This closes the open side of a knee drive's housing and carries half its forces. Positions are millimetres (forward, up) from the knee pivot.

- Pivot: ball bearing 37 × 9 mm, 2 kN, inner face flush with the housing's rim; a cap outside takes M3 screws 21.8 before and behind.
- Wheel pins: 7.9 mm at (49, 211), 3 kN; 5.9 mm at (49, 43); ends 3.6 long, chamfered 0.3.
- Thrust block: a tenon 36 × 10 × 1.5 centred at (68, 238) pushes along the leg with 1.5 kN.
- M4 screws: (48, 246.5), (88, 246.5), (86.5, 48), (86.5, 206), (23, 163), (23, 217), (−6, 163), (−6, 217), (50, −21), (54, 12), (−4, 53), (17, 50). Heads flush.
- M3 outside, for shroud and cable ties: (68, 192), (89, 166), (66, 140), (0, 80).
- The housing's rim reaches 99 forward and 253 up, and is round at 49 mm radius about the pivot.
- 80 a year, indoors.

Most of this cover only has to close a box, so it is a 3.5 mm plate with the housing's outline. The bearing is 9 mm wide and needs more. A 50 mm boss stands 7 mm out from the plate, holds the whole seat and leaves a 1.5 mm lip outside the bearing. The cap's threads fit in the boss beside it.

Only this seat locates the cover closely. The wheel pins get holes of 8 and 6 mm with some clearance; otherwise three bores would have to agree between two pieces.

A slot 1.6 mm deep takes the block's tenon. It is 54 mm long, so the block can slide crosswise and only its thrust is passed on: 1,500 N over 36 × 1.5 mm is 28 MPa. The upper wheel pin presses its hole with about 140 MPa, which 7075-T6 bears.

The plate is milled in two set-ups and black anodised. All the M4 holes are countersunk from outside.

The part in FreeCAD (millimetres):

```python
"""Knee cover left. The origin is on the knee pivot, in the middle of the drive's width; x points out through the cover, z up, and forward is -y."""

import math
import FreeCAD as App
import Part
from FreeCAD import Vector

LEAD_IN = 0.5
SEAT_PRESS = 0.01
PLAY = 0.1  # in the slot, below the tenon and past its face
PITCH = {3: 0.5, 4: 0.7, 5: 0.8, 6: 1, 8: 1.25, 10: 1.5, 16: 2, 18: 1}  # M18 is fine; all machine screws go in with medium thread locker
CLEAR = {3: 3.4, 4: 4.5, 5: 5.5, 6: 6.6, 8: 9}
DRILL_POINT = 140
SCREW_Y, SHEAVE_Y, SHEAVE_Z = -68, -49, {"lower": 43, "upper": 211}
SHEAVE_PIN_SEAT = {"upper": 8, "lower": 6}
PIVOT_BEARING = (20, 37, 9)  # 6904
BOX_HALF = 20
ROOM_HALF = 16.5
BOX_DEPTH, BOX_BOTTOM, BOX_TOP, BOX_CHAMFER = 62, 6, 253, 19
BOX_FRONT, BOX_BACK = SCREW_Y - BOX_DEPTH / 2, SCREW_Y + BOX_DEPTH / 2
CHEEK_R = 49
BOSS_D, BOSS_TOP, BOSS_LIP_D = 50, 27, 33
CORNER_R = 4.5  # inside corners
SHOULDER_Z = 236
KNEE_BACK, KNEE_BAY_TOP = 13, 225
KNEE_NOSE = ((-66, BOX_BOTTOM), (-66, -34, 34), (-6, -48))
KNEE_COVER_SCREWS = ((-50, -21), (-54, 12), (4, 53), (-17, 50))
CAP_SCREW_R = 21.8
GUIDE_Y = -18.5
GUIDE_Z = (54, 200)
GUIDE_BLOCK = 12
BLOCK_H = 20
BLOCK_SCREW_Y, BLOCK_SCREW_Z = 20, -6.5
BLOCK_TENON, TENON_SLOT = (36, 10, 1.5), 54  # on each side; it takes the thrust, and is free to slide along its slot in housing or cover
FIN_HOLE = (34, -21)
SHROUD_SCREW_Z = 192
SLEEVE_SCREWS = [(y, z) for y in (-23, 6) for z in (163, 217)]
TIES = ((SCREW_Y + FIN_HOLE[1], 166), (-66, 140), (0, 80))  # on the covers
X = Vector(1, 0, 0)


def outline(*corners):
    """A face through corners (y, z) or (y, z, radius)."""
    points, marks = [Vector(0, c[0], c[1]) for c in corners], []
    for k, (corner, p) in enumerate(zip(corners, points)):
        if len(corner) < 3:
            marks.append([p])
            continue
        back = (points[k - 1] - p).normalize()
        on = (points[(k + 1) % len(points)] - p).normalize()
        half, r = math.acos(back.dot(on)) / 2, corner[2]
        middle = (back + on).normalize()
        marks.append([p + back * (r / math.tan(half)), p + middle * (r / math.sin(half) - r), p + on * (r / math.tan(half))])
    edges = []
    for mark, following in zip(marks, marks[1:] + marks[:1]):
        if len(mark) == 3:
            edges.append(Part.Arc(*mark).toShape())
        if (mark[-1] - following[0]).Length > 1e-6:
            edges.append(Part.LineSegment(mark[-1], following[0]).toShape())
    return Part.Face(Part.Wire(edges))


def around(u, v, r, u0, v0):
    return outline((u0 - u / 2, v0 - v / 2, r), (u0 + u / 2, v0 - v / 2, r), (u0 + u / 2, v0 + v / 2, r), (u0 - u / 2, v0 + v / 2, r))


def pad(face, start, end):
    """Extrudes a (y, z) face along x."""
    return face.translated(X * start).extrude(X * (end - start))


def holes(points, out, d, depth, lead=0):
    """Holes from points on a face that looks toward out."""
    tools = []
    for point in points:
        p = Vector(*point)
        tool = Part.makeCylinder(d / 2, depth - lead, p - out * lead, -out)
        if lead:
            tool = tool.fuse(Part.makeCone(d / 2 + lead, d / 2, lead, p, -out))
        tools.append(tool)
    return tools


def tapped(points, out, m, depth):
    """Blind threads, drilled three pitches deeper."""
    core, floor = round(m - PITCH[m], 2) / 2, depth + 3 * PITCH[m]
    point_h = core / math.tan(math.radians(DRILL_POINT / 2))
    tools = []
    for point in points:
        p = Vector(*point)
        thread = Part.makeCylinder(m / 2, depth, p, -out)
        drill = Part.makeCylinder(core, floor - depth, p - out * depth, -out)
        tip = Part.makeCone(core, 0, point_h, p - out * floor, -out)
        tools.append(thread.fuse(drill).fuse(tip))
    return tools


def countersunk(points, out, m, depth):
    """Seats for ISO 10642 heads."""
    return holes(points, out, CLEAR[m], depth, lead=1.12 * m - CLEAR[m] / 2)


def housing_outline():
    return outline(
        (BOX_BACK, SHOULDER_Z, 6), (BOX_BACK, BOX_TOP), (BOX_FRONT, BOX_TOP),
        (BOX_FRONT, BOX_BOTTOM + BOX_CHAMFER, 4), (BOX_FRONT + BOX_CHAMFER, BOX_BOTTOM, 4),
        (*KNEE_NOSE[0], 6), *KNEE_NOSE[1:], (KNEE_BACK, 0), (KNEE_BACK, KNEE_BAY_TOP, 2),
        (BOX_BACK + SHOULDER_Z - KNEE_BAY_TOP, KNEE_BAY_TOP, 6))


def side_screws():
    """Where M4 screws go through both side walls into the blocks between them."""
    spots = [(SCREW_Y + s * BLOCK_SCREW_Y, BOX_TOP + BLOCK_SCREW_Z) for s in (-1, 1)]
    spots += [(SCREW_Y + GUIDE_Y, z + s * GUIDE_BLOCK / 2) for z, s in zip(GUIDE_Z, (-1, 1))]
    return spots + SLEEVE_SCREWS


def side_wall_features():
    """Bearing seat, pin holes, slot and screw holes of the wall. Only the pivot locates the cover closely."""
    _, seat, width = PIVOT_BEARING
    wall = BOX_HALF - ROOM_HALF
    tools = holes([(ROOM_HALF, 0, 0)], -X, seat - SEAT_PRESS, width, LEAD_IN)
    tools += holes([(BOSS_TOP, 0, 0)], X, BOSS_LIP_D, width)
    tools += tapped([(BOSS_TOP, y, 0) for y in (-CAP_SCREW_R, CAP_SCREW_R)], X, 3, 6.5)
    for run, z in SHEAVE_Z.items():
        tools += holes([(ROOM_HALF, SHEAVE_Y, z)], -X, SHEAVE_PIN_SEAT[run], wall, LEAD_IN)
    _, height, depth = BLOCK_TENON
    slot = around(TENON_SLOT, height + PLAY, CORNER_R, SCREW_Y, BOX_TOP - BLOCK_H + (height - PLAY) / 2)
    tools.append(pad(slot, ROOM_HALF, ROOM_HALF + depth + PLAY))
    tools += holes([(BOX_HALF, *p) for p in [(SCREW_Y, SHROUD_SCREW_Z), *TIES]], X, 3, wall)
    tools += countersunk([(BOX_HALF, *p) for p in side_screws()], X, 4, wall)
    return tools


def housing_cover():
    wall = BOX_HALF - ROOM_HALF
    cheek = Part.makeCylinder(CHEEK_R, wall, X * ROOM_HALF, X)
    piece = pad(housing_outline(), ROOM_HALF, BOX_HALF).fuse(cheek).removeSplitter()

    # inside corner between the back and the cheek
    corner = Vector((ROOM_HALF + BOX_HALF) / 2, KNEE_BACK, math.sqrt(CHEEK_R ** 2 - KNEE_BACK ** 2))
    piece = piece.makeFillet(8, [e for e in piece.Edges if (e.CenterOfMass - corner).Length < 0.01])

    boss = Part.makeCylinder(BOSS_D / 2, BOSS_TOP - BOX_HALF, X * BOX_HALF, X)
    piece = piece.fuse(boss).removeSplitter()
    for tool in side_wall_features() + countersunk([(BOX_HALF, *p) for p in KNEE_COVER_SCREWS], X, 4, wall):
        piece = piece.cut(tool)
    return piece.removeSplitter()


result = housing_cover()
Part.show(result)
```
